- The front skin of a bath's control panel, wiped and splashed daily.
- Datum: middle of the display, y up the panel.
- It lies flush in a recess 0.25 mm deep and 154.4 mm wide. The upper edge is an arc, 19.7 above the datum at the ends and 26.2 in the middle. The lower edge is an arc, 55.2 below at the ends and 83.7 in the middle.
- Under it sits a clear pane, 72 x 28 mm, whose middle 64 x 21 mm must stay in view.
- Moving keys come through: round, 14 mm at (-62, 0) and 11 mm at (55.5, -25.5); two arched, 9 x 10 mm, centred at (55.5, 6.5) and (55.5, -7), round ends up and down.
- Two indicator lamps shine from behind at (-45, ±6).
- Yearly need: 3,000.

A flat skin that fills a shallow recess can be cut from self-adhesive sheet. Polyester, 0.25 mm thick, comes flush with the panel and stands wiping. A steel-rule die cuts the outline and all the openings in one stroke.

The outline is 0.2 mm smaller than the recess all round, so the foil drops in without riding up on the edge.

The display opening is 64 x 21 mm. The foil then laps the pane by 4 mm at the sides and 3.5 mm above and below, and helps to hold it in.

Each key opening is 0.5 mm larger all round than its key, so that the keys don't rub. Between the two arched openings a 2.5 mm web remains, the narrowest place in the die.

The lamps get no holes. They shine through the film, and liquid has two fewer ways in.

The model, in build123d:

```python
"""Foil."""

from build123d import *

WINDOW = (64, 21)
FOIL_T = 0.25
FOIL_W = 154
FOIL_TOP = (19.5, 26)
FOIL_LOW = (-55, -83.5)
POWER_KEY, UP_KEY, DOWN_KEY, SCROLL_KEY = (-62, 0), (55.5, 6.5), (55.5, -7), (55.5, -25.5)
CUT = Mode.SUBTRACT


def key_outlines(grow=0.0):
    for place, d in ((POWER_KEY, 14), (SCROLL_KEY, 11)):
        with Locations(place):
            Circle(d / 2 + grow)
    with Locations(Location(UP_KEY, 0), Location(DOWN_KEY, 180)):
        with Locations((0, 0.5)):
            Circle(4.5 + grow)
            Rectangle(9 + 2 * grow, 5.5 + grow, align=(Align.CENTER, Align.MAX))


def foil_outline(grow=0.0):
    x, top, low = FOIL_W / 2 + grow, [v + grow for v in FOIL_TOP], [v - grow for v in FOIL_LOW]
    with BuildSketch() as outline:
        with BuildLine():
            ThreePointArc((x, top[0]), (0, top[1]), (-x, top[0]))
            Line((-x, top[0]), (-x, low[0]))
            ThreePointArc((-x, low[0]), (0, low[1]), (x, low[0]))
            Line((x, low[0]), (x, top[0]))
        make_face()
    return outline.sketch


with BuildPart() as foil:
    with BuildSketch():
        add(foil_outline())
    extrude(amount=FOIL_T)
    with BuildSketch():
        Rectangle(*WINDOW)
        key_outlines(0.5)
    extrude(amount=FOIL_T, mode=CUT)

result = foil.part
```
